- Closes the end of a cross beam in a helicopter frame and takes the landing-gear bracket.
- Datum: the beam's axis at its end.
- Beam: S355 box section, 50 mm wide and 100 mm high, with 2 or 3 mm walls, welded and then painted.
- Bracket: a flat back 8 mm thick, 50 wide and 170 high, centred on the beam. Two M12 × 20 screws pass through it, 63 mm above and 63 mm below the axis.
- Worst landing: about 7.6 kN upward at the skid, 574 mm outboard of the bracket's back.
- The bracket must come off without reaching inside the beam.
- Eight a year.

The skid's force makes 7.6 kN × 0.574 m = 4.36 kN·m on the joint. The pad's top overhangs the beam by 35 mm and is too limber to bear there. The bracket bears over the beam's upper wall, 113 mm above the lower screw, so that screw pulls 38.6 kN.

The screws stand 13 mm outside the beam's wall, where they can be tapped right through. The pad bends there by 38.6 kN × 13 mm = 502 N·m. At 50 × 12 mm this is 418 N/mm²; 10 mm plate would reach 602. In S355 the 12 mm pad would be 18% over its 355 and yield in the worst landing, so it is made of S690QL, with a yield of 690 N/mm². Welding softens this steel a little just where the pad bends most, so the weld is laid with low heat, and 10 mm would leave too little in hand. The 12 mm also gives the M12 thread a full diameter of grip.

The S690QL plate is cut by laser to 50 × 170 mm and tapped. A 26 × 68 mm window in the middle vents the beam during welding.

The model, in CadQuery:

```python
"""Gear pad. x runs across the beam and y up, with the beam's axis at y = 545; z runs outboard from the beam's end."""

import cadquery as cq

GEAR_BEAM = (50, 100, 2)
PAD_Z = (460, 630)
PAD_BOLTS = (482, 608)

BEAM_Z = sum(PAD_Z) / 2


def gear_plate(thickness, d):
    """Flat in (x, y)."""
    return (
        cq.Workplane("XY", origin=(0, BEAM_Z, 0))
        .box(GEAR_BEAM[0], PAD_Z[1] - PAD_Z[0], thickness, centered=(True, True, False))
        .edges("|Z")
        .fillet(2)
        .faces(">Z")
        .workplane(origin=(0, 0, 0))
        .pushPoints([(0, z) for z in PAD_BOLTS])
        .hole(d)
    )


plate = gear_plate(12, 12)  # S690QL: S355 would yield beside the beam's lower wall
vent = (
    cq.Workplane("XY", origin=(0, BEAM_Z, 0))
    .box(26, 68, 12, centered=(True, True, False))
    .edges("|Z")
    .fillet(8)
)

result = plate.cut(vent)  # vents the beam for welding
```
